An electrical box inside a demolition robot needs a removable cover. The box is steel, 420 × 172 mm outside, with 5 mm walls. It holds 400 V equipment and is earthed. A foam strip, 4 mm thick, is glued on its rim and should be squeezed to 3 mm.

The two short end walls each have an M5 thread at mid-width, 18 mm below the rim. One long wall carries cable glands that stand out from it and reach up to 7.7 mm below the rim. The cover is lifted 11 mm and must then slide out sideways from under the chassis edge.

Expect dust, some spray and strong vibration; the cover itself carries no load. We fit 40 a year.

The cover is a shallow tray of 2 mm S235 sheet, laser-cut and folded on four sides, with no welding. The corners stay open; the foam does the sealing inside them.

The cover is painted, and paint under plain screw heads can insulate it from the box; a loose 400 V wire could then make it live. So each screw has a serrated washer under its head that bites through the paint to bare steel, and the box's designer is asked to keep its two M5 threads free of paint.

The top's inner face sits 3 mm above the rim, which closes the foam by a quarter. At the short ends, skirts reach 32 mm below the rim. Each has a 5.5 mm hole for its M5 screw, 18 mm down, so 14 mm of sheet remains below the hole's centre. The skirts are 421 mm apart inside, 0.5 mm off each end of the box. At 420 mm, the length of the box, they would have no play, and paint or a slightly long box would jam the cover.

Along the sides the lips reach only 6 mm below the rim, so they stop just above the glands. They also stiffen the long span between the two screws. They stand 1 mm off the box on each side, so that the cover drops on easily, and they are short enough to clear the rim in an 11 mm lift. They then stand 5 mm above it, which leaves 1 mm over the free foam. Lips of 7 mm would stand no higher than the foam, and scrape it as the cover slides out.

The model, in build123d:

```python
"""Electrics lid."""

import math
from build123d import *

BOX_L = 420
BOX_W = 172
BOX_LID_T = 2
BOX_LID_RISE = 3
CLEAR = {3: 3.4, 4: 4.5, 5: 5.5, 6: 6.6, 8: 9, 10: 11, 12: 13.5, 16: 17.5}
X = Vector(1, 0, 0)
Y = Vector(0, 1, 0)


def polar(radius, angle, about=(0, 0)):
    return about[0] + radius * math.cos(math.radians(angle)), about[1] + radius * math.sin(math.radians(angle))


def bearing_of(a, b):
    return math.degrees(math.atan2(b[1] - a[1], b[0] - a[0]))


def joined(parts):
    """A closed wire through single points and three-point arcs, with straight lines between them."""
    edges = []
    for part, after in zip(parts, parts[1:] + parts[:1]):
        if len(part) == 3:
            edges.append(Edge.make_three_point_arc(*part))
        if (part[-1] - after[0]).length > 1e-6:
            edges.append(Edge.make_line(part[-1], after[0]))
    return Wire(edges)


def corners(*points):
    """An outline through (x, y) or (x, y, radius) corners."""
    parts = []
    for before, (x, y, *r), after in zip(points[-1:] + points[:-1], points, points[1:] + points[:1]):
        p = Vector(x, y)
        u, v = (Vector(*before[:2]) - p).normalized(), (Vector(*after[:2]) - p).normalized()
        half = math.radians(u.get_angle(v)) / 2
        parts.append([p + u * (r[0] / math.tan(half)), p + (u + v).normalized() * (r[0] / math.sin(half) - r[0]), p + v * (r[0] / math.tan(half))] if r and r[0] else [p])
    return joined(parts)


def blank(outline, *openings):
    face = Face(outline, list(openings))
    return face if face.normal_at().Z > 0 else -face


def strip(points, t, r):
    """The section of folded sheet: one face runs through the points, the metal lies to its left, r is the inside radius."""
    ways = [bearing_of(a, b) for a, b in zip(points, points[1:])]
    face, back = [], []
    for p, a, b in zip(points, ways[:1] + ways, ways + ways[-1:]):
        turn = (b - a + 180) % 360 - 180
        face.append((*p, turn and r + t * (turn > 0)))
        back.append((*polar(t / math.cos(math.radians(turn / 2)), a + turn / 2 + 90, p), turn and r + t * (turn < 0)))
    return blank(corners(*face, *back[::-1]))


def along_x(face, x0, x1, mode=Mode.ADD):
    """Extrudes a sketch in (y, z)."""
    extrude(Plane.YZ.offset(x0) * face, x1 - x0, dir=X, mode=mode)


def along_y(face, y0, y1, mode=Mode.ADD):
    """Extrudes a sketch in (x, z)."""
    extrude(Plane.XZ.offset(-y0) * face, y1 - y0, dir=Y, mode=mode)


def boss(at, way, d, length, mode=Mode.ADD):
    with Locations(Plane(at, z_dir=way)):
        Cylinder(d / 2, length, align=(Align.CENTER, Align.CENTER, Align.MIN), mode=mode)


def bore(at, way, d, depth):
    boss(at, way, d, depth, Mode.SUBTRACT)


x, y = BOX_L / 2 + 0.5, BOX_W / 2  # 0.5 of play between each end of the box and its skirt
with BuildPart() as p:
    along_y(strip([(-x, -32), (-x, BOX_LID_RISE), (x, BOX_LID_RISE), (x, -32)], BOX_LID_T, 2), 3 - y, y - 3)
    along_x(strip([(-y - 1, -6), (-y - 1, BOX_LID_RISE), (y + 1, BOX_LID_RISE), (y + 1, -6)], BOX_LID_T, 2), 4 - x, x - 4)  # the lips pass over the free foam in an 11 mm lift
    for side in (-1, 1):  # a serrated washer under each screw's head bites through the paint and earths the lid
        bore((side * x, 0, -18), X * side, CLEAR[5], BOX_LID_T)

result = p.part
```
